Where a split furnace's throat leaves the chamber, the joint between hot lining and steel end plate needs an insulating cover. Each piece serves one half of one end. From the furnace axis, which lies in the parting plane, the lining's neck reaches 110 mm back and 100 mm to each side, flush with the end plate; the plate's opening is 1 mm larger. The throat is 102 mm across. A folded steel cap holds the piece down. Inside, the cap is 135.5 mm deep, 257 mm wide and 25.5 mm high with 2 mm bend radii, and it has a 132 mm round opening. Four M4 screws pass through at 50 and 122 mm back, 115 mm to each side. The throat may be at several hundred degrees. Needed: 240 a year.

The piece has to insulate, carry no load and fill the cap, so it is milled from ceramic fibre board, which stands the throat's heat.

It measures 135 x 256 x 25.5 mm. The 0.5 mm gaps at the back and sides let the cap slip over, and the full height fills the cap, which keeps the collar down on the end plate. The collar overlaps the plate's opening by 24 mm at the back and 27 mm at the sides, so the joint round the neck is covered.

The half bore is 128 mm across. It stays clear of the 102 mm throat, and its edge stands 2 mm inside the cap's opening, so that fibre and not steel faces the heat. The front face is flat at the parting plane and meets the other half's collar.

Three outer edges have 1.5 mm chamfers for the cap's bends. Screw holes are 5.5 mm.

The model, in FreeCAD:

```python
"""End collar."""

import FreeCAD as App
import Part
from FreeCAD import Vector

THIN = 1.5
WIDE = {3: 4, 4: 5.5, 5: 6.5, 6: 8, 8: 10}  # across bends and welds
Z = Vector(0, 0, 1)
BOTH = (-1, 1)
MOUTH_D = 128
RETAINER_X, RETAINER_Y, RETAINER_H = 137, 130, 27
END_COLLAR, END_COLLAR_CHAMFER = (RETAINER_X - THIN - 0.5, RETAINER_Y - THIN - 0.5, RETAINER_H - THIN), 1.5
RETAINER_SCREWS = [(x, s * 115) for x in (50, 122) for s in BOTH]


x, y, height = END_COLLAR
collar = Part.makeBox(x, 2 * y, height, Vector(0, -y, 0))
edges = [e for e in collar.Edges if e.CenterOfMass.z > height - 0.01 and e.CenterOfMass.x > 0.01]
collar = collar.makeChamfer(END_COLLAR_CHAMFER, edges)

mouth = Part.makeCylinder(MOUTH_D / 2, height)
mouth.rotate(Vector(0, 0, 0), Z, 180)  # keeps the seam outside the collar
screws = [Part.makeCylinder(WIDE[4] / 2, height, Vector(sx, sy, 0)) for sx, sy in RETAINER_SCREWS]

result = collar.cut([mouth] + screws)
Part.show(result)
```
